A transformer's oil sampling valve ends in an open nozzle. This part closes over it between samples, keeps dirt out, and holds the oil back if the valve weeps. Measure z outward from the valve body's sealing face.

- The body has an M24 x 1.5 thread up to z = 16 mm. Behind the face is a hexagon, 30 mm across flats.
- A flat rubber seal, 23 x 29 mm and 2 mm thick, lies on the face and is to be squeezed to 1.6 mm.
- The valve's spindle stands inside: a hexagon 16 mm across flats from z = 19 to 26 mm, then a 9 mm nozzle up to z = 36 mm. The cap must not touch it.
- Fitted by hand with about 5 N·m, and loosened by spanner if it sticks.
- Oil at up to 45 kPa; rain, -25 to 40 °C.
- 600 a year.

The cap has to seal on its rim and nowhere else, so the inside follows the spindle with clearance. Past the M24 thread a 22.5 mm bore clears the spindle's hexagon by 2 mm at the corners. A 12 mm bore then takes the nozzle, with 1.5 mm round it and 2 mm beyond its end. Stepping the bore down leaves a thick, stiff end and less metal to cut away.

Outside it is 32 mm in diameter, which gives 4 mm of wall over the thread, 3 mm at the flats, and a rim wide enough to cover the 29 mm seal. Two flats, 30 mm apart and 12 mm long, take the same spanner as the valve body. The outer end is rounded to 5 mm for the hand.

I chose brass C360: it does not rust on to the body's thread, and it turns quickly. Thread, bores and rim are turned, then the flats are milled.

CAD program (CadQuery, mm):

```python
"""Drain cap, along z from the tank's end wall: the valve body's sealing face, the brief's zero, lies at z = 32."""

import cadquery as cq

SOCKET_D = 32
DRAIN_CAP_R = 5
DRAIN_CAP_THREAD = 24
DRAIN_SHOULDER = 32
NOZZLE_END = 68
DRAIN_END = 78
DRAIN_FLATS, DRAIN_CAP_GRIP = 30, 12  # for the spanner
NOZZLE_D = 9
NOZZLE_HEX = (51, 58)
THIN_SEAL_GAP = 1.6
SIDES = (-1, 1)
DRAIN_CAP_Z = DRAIN_SHOULDER + THIN_SEAL_GAP
FINE = 1.5  # pitch of the fittings' threads
EDGE, POINT = 0.5, 0.3  # chamfer of turned edges and mouths; a drill's point, of its diameter


def drill_point(diameter, floor, way):
    return [(diameter / 2, floor), (0, floor + way * POINT * diameter)]


r, thread, core = SOCKET_D / 2, DRAIN_CAP_THREAD / 2, (DRAIN_CAP_THREAD - FINE) / 2

part = (
    cq.Workplane("XZ")
    .polyline([
        (thread, DRAIN_CAP_Z), (r, DRAIN_CAP_Z), (r, DRAIN_END), (0, DRAIN_END),
        *drill_point(NOZZLE_D + 3, NOZZLE_END + 2, 1)[::-1],
        (NOZZLE_D / 2 + 1.5, NOZZLE_HEX[1] + 3), (core, NOZZLE_HEX[1] + 3),
        (core, NOZZLE_HEX[0]), (thread, NOZZLE_HEX[0]),
    ])
    .close()
    .revolve(360, (0, 0), (0, 1))
    .faces("<Z").edges().chamfer(EDGE)
    .faces(">Z").edges().fillet(DRAIN_CAP_R)
)

flats = (
    cq.Workplane("XY", origin=(0, 0, DRAIN_CAP_Z))
    .pushPoints([(0, s * (DRAIN_FLATS + r) / 2) for s in SIDES])
    .box(2 * r, r, DRAIN_CAP_GRIP, centered=(True, True, False))
)

result = part.cut(flats)
```
